The rotation housing of a hydraulic grapple needs a top plate. The excavator's adapter is bolted onto it, and the drive is fitted and serviced through it.

- Datum: the rotation axis. The adapter's foot is 444 x 420 mm, centred on it.
- Fourteen M16 bolts with nuts below: x = ±40, ±120, ±200 at y = ±187; and x = ±204, y = 0. They must match the adapter after welding.
- Two walls carry the plate, with inner faces at y = ±130.
- A motor seat 110 mm square, centred at x = 125, must lift out upward. The motor's top stands 9 mm above the plate's underside.
- An oil union, 120 mm across on the axis, must also lift out. Its fittings reach y = ±105.
- Load: 17 kNm tipping and 27 kN of weight.
- Yearly need: 120.

One opening serves both the motor and the union. Together they reach from x = -60 to 180 and to y = ±105. The opening runs from -71 to 183 and to ±118, so it is 254 x 236 mm, centred 56 mm off the axis. It also gives the motor's top somewhere to go, which keeps the housing low. A 12 mm ledge is left inside each wall for a seam.

The tightest place is at the end bolt at x = 204, where 12 mm remains between hole and opening, and 9 mm between hole and outer edge. The nut still has a full seat there.

The plate is 20 mm S355 with the adapter's outline. The blank and opening are laser cut. The fourteen 17.5 mm holes are drilled in a jig after welding, since the seams along the walls would pull holes cut earlier out of pattern.

The part in CadQuery (millimetres):

```python
"""Housing top."""

import cadquery as cq

METRIC = {8: (1.25, 9, 13, 5.3, 8, 13), 10: (1.5, 11, 16, 6.4, 10, 16), 12: (1.75, 13.5, 18, 7.5, 13.3, 18), 16: (2, 17.5, 24, 10, 16.4, 24)}
CLEAR = {d: row[1] for d, row in METRIC.items()}
TOP_T = 20
TOP_L = 444
TOP_W = 420
TOP_OPENING = (56, 254, 236)                        # middle, length, width
HEAD_BOLT_Y, HEAD_BOLT_PITCH, HEAD_BOLT_END = 187, 80, 204
HEAD_BOLTS = [((k - 2.5) * HEAD_BOLT_PITCH, side * HEAD_BOLT_Y) for side in (-1, 1) for k in range(6)] + [(-HEAD_BOLT_END, 0), (HEAD_BOLT_END, 0)]


def housing_top_blank():
    opening = (
        cq.Workplane("XY")
        .center(TOP_OPENING[0], 0)
        .rect(*TOP_OPENING[1:])
        .extrude(TOP_T)
        .edges("|Z")
        .fillet(20)
    )
    return (
        cq.Workplane("XY")
        .rect(TOP_L, TOP_W)
        .extrude(TOP_T)
        .edges("|Z")
        .fillet(10)
        .cut(opening)
    )


top = housing_top_blank().cut(
    cq.Workplane("XY")
    .pushPoints(HEAD_BOLTS)
    .circle(CLEAR[16] / 2)
    .extrude(TOP_T)
)

result = top
```
